In a powered prosthetic knee, this axle carries 90 N·m from a chain sprocket to the thigh hub and turns through 125°. Measured outward from the inner face of the case bearing (20 mm bore, 12 wide), the sprocket lies from −15.6 to 0 and the hub from 28 to 50, both with hexagon bores of 17 mm across flats; a second bearing, 15 mm bore and 7 wide, lies from 62 to 69, and a spacer of 15.1 mm bore fills the 12 mm between hub and bearing. The chain pulls 2.3 kN at −11, a 115 kg wearer loads the hub, and the outer end must hold an angle magnet's carrier with an 11.9 mm stem, 5 long. Play at either hexagon would be felt at every step; five axles a year.

Torque reverses at every step, so a key would work loose. Both hexagons are milled 0.03 mm over the 17 mm bores and pressed in.

The axle is turned from toughened 42CrMo4 bar. Its two bearing seats are ground in one holding, so they share an axis. A 24 mm collar, 3 mm wide, stops the case bearing. An M6 thread in the inner end draws sprocket and bearing against it; the axle ends 0.55 mm short of the sprocket's face, so a washer bears on the sprocket.

A 12 mm bore runs 62 mm in from the outer end. It saves mass and takes the magnet carrier's stem. The weakest section in torsion is the hollow hexagon at the hub's inner edge. Taken as a 17 mm tube with a 12 mm bore, it sees 16 × 90,000 / (π × 17³ × 0.75) = 124 MPa, where the steel yields in shear near 430.

CAD program (build123d, mm):

```python
"""Knee axle, with z pointing outward; the case bearing's inner face, from which the brief measures, lies at z = -32."""

import math
from types import SimpleNamespace
from build123d import *

KNEE_AT = (40, 418)
SHANK_LEAN, FOOT_DROP, THIGH_LEAN = 49, 20, 20
KNEE_BENT, KNEE_LIMITS = 75, (-5, 120)
TOES_UP, ANKLE_LIMITS = SHANK_LEAN - FOOT_DROP, (-45, 30)
PRESS = 0.02
HEX_PRESS = 0.03
LEAD = 0.4
PITCH = {2: 0.4, 2.5: 0.45, 3: 0.5, 4: 0.7, 6: 1.0, 8: 1.25}
HUB_HALF, KNEE_HUB_HALF, THIGH_LINE = 17, 11, 7  # the foot is set 7 inside the line of the thigh
SHAFT_BEARING, PINION_BEARING, JOINT_BEARING, BRACKET_BEARING = (8, 19, 6), (10, 26, 8), (20, 42, 12), (15, 28, 7)
JOINT_SEAT = -32
OUTPUT_CHAIN = SimpleNamespace(pitch=6.35, bush=3.3, inner=3.18, plate=0.75, height=5.8, pin=2.3, width=14, tooth=2.7, rows=(-3.2, 3.2))
FINE_CHAIN = SimpleNamespace(pitch=4.7625, bush=2.48, inner=2.38, plate=0.6, height=4.3, pin=1.6, width=6, tooth=2.1, rows=(0,))
PINION_TEETH = 8
SMALL_PULLEY = 13
LARGE_PULLEY = 73.5
BELT_LENGTH = 290
AXLE_HEX, AXLE_HEX_ROUND, AXLE_COLLAR, AXLE_END, AXLE_BORE, AXLE_BORE_END, AXLE_THREAD = 17, 19, 24, -47, 12, -25, 12
THROW, MOTOR_THROW = 1, 2
FLANGE = 2
ECCENTRIC = SimpleNamespace(bearing=SHAFT_BEARING, spigot=25, flange=40, thick=FLANGE, screws=16, relief=16)
LARGE_ECCENTRIC = SimpleNamespace(bearing=PINION_BEARING, spigot=31, flange=46, thick=3.5, screws=19, relief=22)
RIGHT_ECCENTRICS, LEFT_ECCENTRICS = (ECCENTRIC, ECCENTRIC), (LARGE_ECCENTRIC, ECCENTRIC)  # of the chain shaft, of the belt shaft
HOUSING_SCREWS = 23.1
SHIELD_LEGS = (28, 112)
LINK_PINS, LINK_REACH = [(-39, 187), (64, 231)], (-14, 9)
LUG = 8
SPRING_AT, SPRING_SPAN = (-17, 201), 32
BRACKET_PLATE = 8
SENSOR_RISE = 1.5
COVER_SCREWS = [(-41, 104), (43, 110), (20, 173), (22, 27)]
BOARD_POSTS = [(-33, 169), (-30, 47), (34, 47)]
BAR_FIXINGS = [(9, 104), (9, 116)]
RESISTOR_SCREW = (-19.5, 162)
BATTERY_AT = (36, 305)
BATTERY_ANGLE = 58
TRAY_SCREWS = [(-48, -32), (-6, -32), (40, 32), (-5, 32)]
LOBE_THROW = 16.1
LOBE_RADIUS = 30
FOLLOWER_ANGLE = -45


def polar(radius, angle, about=(0, 0)):
    return about[0] + radius * math.cos(math.radians(angle)), about[1] + radius * math.sin(math.radians(angle))


def heading(a, b):
    return math.degrees(math.atan2(b[1] - a[1], b[0] - a[0]))


def turned(point, angle, about=(0, 0)):
    """A point of a frame that stands at about, turned by angle."""
    return polar(point[1], angle + 90, polar(point[0], angle, about))


def meet(a, from_a, b, from_b):
    """The point at the given distances from a and b, left of the line between them."""
    span = math.dist(a, b)
    return polar(from_a, heading(a, b) + math.degrees(math.acos((from_a**2 + span**2 - from_b**2) / (2 * from_a * span))), a)


def pitch_radius(chain, teeth):
    return chain.pitch / 2 / math.sin(math.pi / teeth)


def centres(length, large, small, large_round, small_round):
    """Shaft distance at which a loop of this length lies taut on wheels of these radii and circumferences."""
    span = length / 3
    for _ in range(40):
        slant = math.asin((large - small) / span)
        span += (length - 2 * span * math.cos(slant) - (large_round + small_round) / 2 - (large_round - small_round) * slant / math.pi) / 2
    return span


def stage(chain, teeth, links):
    large, small = pitch_radius(chain, teeth), pitch_radius(chain, PINION_TEETH)
    span = centres(links * chain.pitch, large, small, teeth * chain.pitch, PINION_TEETH * chain.pitch)
    return SimpleNamespace(chain=chain, teeth=teeth, links=links, large=large, small=small, span=span)


def lay_chain(s, wheel, pinion, phase):
    """The pins of a stage whose wheel has a seat at phase, and the angle at which its pinion then has one."""
    way, open_by = heading(wheel, pinion), math.degrees(math.acos((s.large - s.small) / s.span))
    on_wheel, on_pinion = s.teeth * (1 - open_by / 180), PINION_TEETH * open_by / 180
    free = (s.links - on_wheel - on_pinion) / 2
    pins, first = [], (phase - way - open_by) * s.teeth / 360 % 1
    for k in range(s.links):
        t = first + k
        if t < on_wheel:
            pins.append(polar(s.large, way + open_by + t * 360 / s.teeth, wheel))
        elif (t := t - on_wheel) < free:
            pins.append(turned((s.large, t * s.chain.pitch), way - open_by, wheel))
        elif (t := t - free) < on_pinion:
            seat_angle = way - open_by + t * 360 / PINION_TEETH
            pins.append(polar(s.small, seat_angle, pinion))
        else:
            pins.append(turned((s.small, (t - on_pinion) * s.chain.pitch), way + open_by, pinion))
    return pins, seat_angle


BELT_SPAN = centres(BELT_LENGTH, LARGE_PULLEY / 2, SMALL_PULLEY / 2, math.pi * LARGE_PULLEY, math.pi * SMALL_PULLEY)


def drive_unit(**sizes):
    """A drive unit's sizes, with the places of its shafts, eccentrics and stops worked out."""
    u = SimpleNamespace(**sizes)
    u.chain_shaft = polar(u.output.span, u.toward, u.joint)
    u.belt_shaft = meet(u.chain_shaft, u.middle.span, u.motor, BELT_SPAN)
    u.output_pins, u.chain_phase = lay_chain(u.output, u.joint, u.chain_shaft, u.phase)
    u.middle_pins, u.belt_phase = lay_chain(u.middle, u.chain_shaft, u.belt_shaft, u.chain_phase)
    across = [(u.chain_shaft, u.toward + 90), (u.belt_shaft, heading(u.chain_shaft, u.belt_shaft) - 90)]
    u.eccentrics = [(polar(-THROW, angle, shaft), angle) for shaft, angle in across]
    u.right_screws, u.left_screws = ([polar(side * kind.screws, angle + 90, at) for (at, angle), kind in zip(u.eccentrics, kinds) for side in (1, -1)]
                                     for kinds in (RIGHT_ECCENTRICS, LEFT_ECCENTRICS))
    u.housing_angle = heading(u.belt_shaft, u.motor) + 90
    u.housing = polar(-MOTOR_THROW, u.housing_angle, u.motor)
    u.housing_screws = [polar(side * HOUSING_SCREWS, u.clamp_angle, u.housing) for side in (1, -1)]
    u.shield_angle = heading(u.belt_shaft, u.chain_shaft)
    u.shield_screws = [polar(SHIELD_LEGS[0], u.shield_angle + side * SHIELD_LEGS[1], u.belt_shaft) for side in (1, -1)]
    u.stop_angle = u.stop_middle - sum(u.swing) / 2
    u.stops = [(u.stop_angle + end, side) for end, side in zip(u.swing, (-1, 1))]
    u.bracket_holes = [turned(p, u.bracket_angle, u.joint) for p in u.bracket_screws]
    u.bracket_pins = [turned(p, u.bracket_angle, u.joint) for p in u.bracket_dowels]
    u.outside = u.inside + BRACKET_PLATE
    u.sensor_level, u.axle_tip = u.outside + SENSOR_RISE, u.inside + BRACKET_BEARING[2]
    return u


KNEE = drive_unit(
    name="Knee", hub="Knee hub", joint=KNEE_AT, toward=-80, motor=(-35, 240), clamp_angle=70, outlet_turn=240,
    output=stage(OUTPUT_CHAIN, 39, 50), middle=stage(FINE_CHAIN, 52, 62),
    phase=SHANK_LEAN + THIGH_LEAN, swing=[a - KNEE_BENT for a in KNEE_LIMITS], stop_middle=110,
    hub_ends=(THIGH_LINE - KNEE_HUB_HALF, THIGH_LINE + KNEE_HUB_HALF), inside=30,
    link_pins=[(x + LINK_REACH[0], y + LINK_REACH[1]) for x, y in LINK_PINS], spring_pin=polar(SPRING_SPAN / 2, 90, SPRING_AT),
    screws=[(-55, 214), (0, 231), (55, 253), (86, 385), (11.5, 374), (-29, 295)], dowels=[(-47, 210), (67, 292)],
    bracket_angle=207, bracket_posts=[((44, 25.5), 5), ((-24.5, 25.5), 5)], bracket_room=21,
    bracket_screws=[(29, 25.5), (12, 25.5), (-10, 25.5), (-24, 25.5)], bracket_dowels=[(20.5, 25.5), (-17, 25.5)],
    fixings=[turned(p, BATTERY_ANGLE, BATTERY_AT) for p in TRAY_SCREWS], braced=turned(TRAY_SCREWS[3], BATTERY_ANGLE, BATTERY_AT))
ANKLE = drive_unit(
    name="Ankle", hub="Foot bracket", joint=(0, 0), toward=85, motor=(34, 199), clamp_angle=30, outlet_turn=240,
    output=stage(OUTPUT_CHAIN, 36, 48), middle=stage(FINE_CHAIN, 63, 68),
    phase=TOES_UP, swing=[a - TOES_UP for a in ANKLE_LIMITS], stop_middle=265,
    hub_ends=(-HUB_HALF, HUB_HALF), inside=18,
    link_pins=LINK_PINS, spring_pin=polar(SPRING_SPAN / 2, -90, SPRING_AT),
    screws=[(38.2, 30.5), (48, 167), (59, 217), (11.5, 203.5), (-38, 172), (-42.5, 113), (-33, 34)], dowels=[(47, 159), (-31, 176)],
    bracket_angle=0, bracket_posts=[((23.5, 14), 6.5), ((-23.5, 14), 6.5)], bracket_room=17,
    bracket_screws=[(23.5, 14), (9, 27), (-9, 27), (-23.5, 14)], bracket_dowels=[(13.5, 21), (-13.5, 21)],
    fixings=COVER_SCREWS + BOARD_POSTS + BAR_FIXINGS + [RESISTOR_SCREW], braced=BOARD_POSTS[2])
KNEE_END, KNEE_BELLY, ANKLE_END, ANKLE_BELLY = 45.5, 45, 43, 53.5
KNEE.outline = [
    (KNEE.link_pins[0], LUG), ((-37, 206), -5), ((-4, 219), 8), ((10, 224), -5), (KNEE.link_pins[1], LUG), ((120, 250), -60),
    (KNEE.chain_shaft, KNEE_BELLY), (KNEE_AT, KNEE_END), ((-38, 367), -45), ((-4, 299), 27), (KNEE.motor, 26)]
ANKLE.outline = [
    ((0, 0), ANKLE_END), (polar(LOBE_THROW, FOLLOWER_ANGLE), LOBE_RADIUS), ((0, 0), ANKLE_END), ((62, 27), -20), (ANKLE.chain_shaft, ANKLE_BELLY),
    ((202, 140), -150), (LINK_PINS[1], LUG), ((50, 229), -5), (ANKLE.motor, 25.5), ((-6, 196), -5), ((-30, 197), -5), (LINK_PINS[0], LUG),
    (ANKLE.belt_shaft, 44), (ANKLE.chain_shaft, ANKLE_BELLY), ((-58, 31), -20)]
KNEE.struts = [(KNEE.bracket_holes[0], KNEE.screws[4]), (KNEE.bracket_holes[-1], KNEE.screws[3])]
ANKLE.struts = [(ANKLE.joint, ANKLE.screws[0]), (ANKLE.joint, ANKLE.screws[-1])]
KNEE.webs, ANKLE.webs = [], [(COVER_SCREWS[1], polar(ANKLE_BELLY, 0, COVER_SCREWS[1]))]


def prism(sketch, z0, z1, mode=Mode.ADD):
    extrude(Pos(0, 0, z0) * sketch, amount=z1 - z0, dir=(0, 0, 1), mode=mode)


def discs(points, diameter):
    with BuildSketch() as circles:
        with Locations(*points):
            Circle(diameter / 2)
    return circles.sketch


def hexagon(across_flats):
    with BuildSketch() as shape:
        RegularPolygon(across_flats / 2, 6, major_radius=False)
    return shape.sketch


def lathe(profile, at=((0, 0),), mode=Mode.ADD):
    """Revolves (radius, z) points about upright axes."""
    with BuildPart() as round_body:
        with BuildSketch(Plane.XZ):
            Polygon(*profile, align=None)
        revolve(axis=Axis.Z)
    with Locations(*at):
        add(round_body.part, mode=mode)


def holes(points, diameter, z0, z1):
    prism(discs(points, diameter), z0, z1, Mode.SUBTRACT)


def tapped(points, size, mouth, depth):
    """Blind threads, drilled two pitches deeper."""
    holes(points, size, mouth, mouth + depth)
    holes(points, size - PITCH[size], mouth, mouth + depth + math.copysign(2 * PITCH[size], depth))


def chamfered(radius, z0, z1, lead=LEAD):
    """The profile of a plain round with both ends broken."""
    return [(0, z0), (radius - lead, z0), (radius, z0 + lead), (radius, z1 - lead), (radius - lead, z1), (0, z1)]


AXIS = [(0, 0)]
AXLE_SHOULDER = JOINT_SEAT + JOINT_BEARING[2]
AXLE_JOURNAL = BRACKET_BEARING[0] + PRESS / 2  # k6


def axle_profile(u):
    end = u.hub_ends[1]
    return [
        *chamfered(AXLE_HEX_ROUND / 2, AXLE_END, 0, 1.3)[:3], (AXLE_HEX_ROUND / 2, JOINT_SEAT + 0.5), (JOINT_BEARING[0] / 2, JOINT_SEAT + 1.5),
        (JOINT_BEARING[0] / 2, AXLE_SHOULDER), (AXLE_COLLAR / 2, AXLE_SHOULDER), (AXLE_COLLAR / 2, -HUB_HALF), (AXLE_HEX_ROUND / 2, -HUB_HALF),
        (AXLE_HEX_ROUND / 2, end - 1.5), (AXLE_HEX_ROUND / 2 - 1.2, end - 0.3), (AXLE_JOURNAL / 2, end - 0.3),
        *chamfered(AXLE_JOURNAL / 2, 0, u.axle_tip)[3:]]


u = KNEE

with BuildPart() as shaft:
    lathe(axle_profile(u))
    flats = discs(AXIS, AXLE_COLLAR) - hexagon(AXLE_HEX + HEX_PRESS)
    prism(flats, AXLE_END, JOINT_SEAT + 0.5, Mode.SUBTRACT)
    prism(flats, *u.hub_ends, Mode.SUBTRACT)
    holes(AXIS, AXLE_BORE, u.axle_tip, AXLE_BORE_END)
    tapped(AXIS, 6, AXLE_END, AXLE_THREAD)

result = shaft.part
```
